- Cross member of a welded floor stand for a palletizing arm. It holds the stand's two side frames apart.
- Neighbours: the side frames are of 100 mm square tube, and their inner faces are parallel and 1,250 mm apart.
- Four of the six lie between the top beams. Their upper faces must be level with the beams', because a 25 mm plate rests on both. The other two join the sloping legs lower down.
- Worst load, on one top member: 40 kN downward when the arm stops hard at full reach. It enters through the plate in equal halves at two points, 355 mm from the middle on one side and 205 mm on the other.
- Indoors, in dust.
- 2,400 a year.

The load decides the section. Taken as resting freely on its ends, the member puts 20 × (270 + 830) / 1,250 = 17.6 kN on the end beyond the 205 mm point, and bends at that point with 17.6 kN × 420 mm = 7.4 kN m. A 100 × 100 × 6 square tube has a section modulus of about 63 cm³, so it sees 117 MPa, half of S235's yield.

The 100 mm height also matches the beams, so the plate lies flat on beams and ties without packing. All six can be the same piece: 1,250 long with both ends sawn square, since every joint is to a face at right angles. It needs no holes or other machining. It is welded in and painted with the stand.

CAD program (CadQuery, mm):

```python
"""Trestle tie."""

import cadquery as cq

TOP_Y = 1450
BOX_W, BOX_WALL, BOX_R = 100, 6, 10
FRAME_Y = (TOP_Y - BOX_W) / 2
TIE_L = 2 * FRAME_Y - BOX_W
BORE_W = BOX_W - 2 * BOX_WALL

bore = cq.Workplane("XY").box(TIE_L, BORE_W, BORE_W).edges("|X").fillet(BOX_R - BOX_WALL)

result = cq.Workplane("XY").box(TIE_L, BOX_W, BOX_W).edges("|X").fillet(BOX_R).cut(bore)
```
